Slotted screws that take an ISO 2380 tip of 1 x 4.5 mm are turned with this fold-out tool, at 1 N m and with up to 100 N of push; 200,000 a year are wanted. It swings on a 4.85 mm journal in a channel handle, where, with x toward the open tip and y away from the floor, a 1.2 mm spring tongue runs from (-20.5, -6) to x = 2.96, presses toward the pivot and keeps the tool open, with no lock. Its neighbours' faces are 4.3 mm apart, with a 1 mm ring against each; shut, it lies under a folded plier nose whose back is 3 mm above the pivot at 43 mm, 7 mm at 27 mm and ends there, while a thumbnail reaches in only at the rim, 8.5 mm above the pivot, and everything gets wet.

A push on the screw must not fold the tool. Its step is therefore set so that it opens 4° past straight, which puts the tip 2.3 mm to the floor side of the pivot. Thrust then presses the step harder against the tongue's end.

The driver is blanked from 2.3 mm 420 stainless, hardened and tumbled. Its shank is a little over 5 mm wide. Over the last 5 mm it is ground on both sides to the 1 mm tip. One millimetre up it is 1.26 mm thick and carries 0.27 x 4.5 x 1.26² x 800 MPa = 1.5 N m.

The shank has to lie low to pass under the plier nose, out of a nail's reach. A lug 22 mm from the pivot, beyond the nose's end, rises to just below the rim and is undercut as a hook. A round heel between two seats makes the tool snap open and shut.

The part in CadQuery (millimetres):

```python
"""Medium driver."""

import cadquery as cq
from math import cos, radians, sin, sqrt

FLOOR_Y = -7
REAR_PIN = (88, -1)
REAR_ROOT = 67.5
REAR_RIVET = (5, 4)
CAM_R, STEP_X, SPINE, BASE_HOLLOW = 5.9, 3, -6.9, 0.15  # base
STEP_ROOT, STEP_R = 4.6, 0.5  # the step's round root lies above the tongue's end
OPEN_ARM, SHUT_ARM = 2.1, 2.6  # the heel's corners on the tongue; the open one lifts it off the shut neighbours and takes all its force
SWING = {"Large knife": (0, 180), "Small knife": (0, 180.5), "Medium driver": (-4, 181.5), "Wide driver": (0, 187),
         "Scaler": (0, 178.5), "Small driver": (0, 182), "Cross driver": (-4, 181.5), "Can opener": (0, 182)}
KICKS = {"Large knife": (13.3, 1), "Small knife": (14.8, 0.8), "Medium driver": (8.7, 1), "Wide driver": (10.5, 1),
         "Scaler": (16, 0.8), "Small driver": (14, 0.8), "Cross driver": (9, 1), "Can opener": (11, 1)}
DRIVER_T = 2.3
MEDIUM_L, MEDIUM_TIP, MEDIUM_TAPER = 43.4, 1, 5
MEDIUM = [(10, 3.9, 2), (38.2, 3.7, 5), (MEDIUM_L, 3, 0.3), (MEDIUM_L, -1.5, 0.3), (22.4, -1.5, 1), (21.3, -6.3, 1), (22.3, -8.8, 0.4)]  # lug hollowed as its hook
OPEN_CORNER, SHUT_CORNER = (-OPEN_ARM, -sqrt(CAM_R**2 - OPEN_ARM**2)), (SHUT_ARM, -sqrt(CAM_R**2 - SHUT_ARM**2))
PIN_HEIGHT, REAR_L = REAR_PIN[1] - FLOOR_Y, REAR_PIN[0] - REAR_ROOT


def turned(corner, angle):
    x, y, *r = corner
    c, s = cos(radians(angle)), sin(radians(angle))
    return (x * c - y * s, x * s + y * c, *r)


def on_tongue(x, hollow=0):
    """A point on the rear tongue as the shut implements hold it, from the pivot in the handle's axes."""
    return x, hollow - PIN_HEIGHT + (PIN_HEIGHT + SHUT_CORNER[1]) * (REAR_L + x) / (REAR_L + SHUT_ARM)


def blank(name, corners):
    """An implement's outline on its base: a round heel between the shut seat with its kick and the open seat with its step."""
    (opened, shut), (kick, kick_r) = SWING[name], KICKS[name]
    shut_seat = [turned(c, -shut) for c in (SHUT_CORNER, on_tongue(-STEP_X, BASE_HOLLOW), (*on_tongue(-kick), kick_r))]
    open_seat = [turned(c, -opened) for c in ((STEP_X, SPINE, 0.3), (STEP_X, -STEP_ROOT, STEP_R), OPEN_CORNER)]
    return [*shut_seat, *corners, *open_seat]


def implement(name, corners, thickness):
    outline = blank(name, corners)
    points = [c[:2] for c in outline]
    part = (
        cq.Workplane("XY")
        .moveTo(*points[-1])
        .threePointArc((-CAM_R, 0), points[0])
        .polyline(points[1:-1], includeCurrent=True)
        .close()
        .extrude(thickness / 2, both=True)
    )
    for x, y, r in (c for c in outline if len(c) == 3):
        part = part.edges("|Z").edges(cq.selectors.NearestToPointSelector((x, y, 0))).fillet(r)
    return part.faces(">Z").workplane(origin=(0, 0, 0)).hole(REAR_RIVET[0])


name = "Medium driver"
corners = MEDIUM
thickness = DRIVER_T
length = MEDIUM_L
tip = MEDIUM_TIP
taper = MEDIUM_TAPER

wedge = (
    cq.Workplane("XZ")
    .polyline([(length - taper, thickness / 2), (length, tip / 2), (length, thickness / 2)])
    .close()
    .extrude(10, both=True)
)
driver = implement(name, corners, thickness).cut(wedge).cut(wedge.mirror("XY"))

result = driver
```
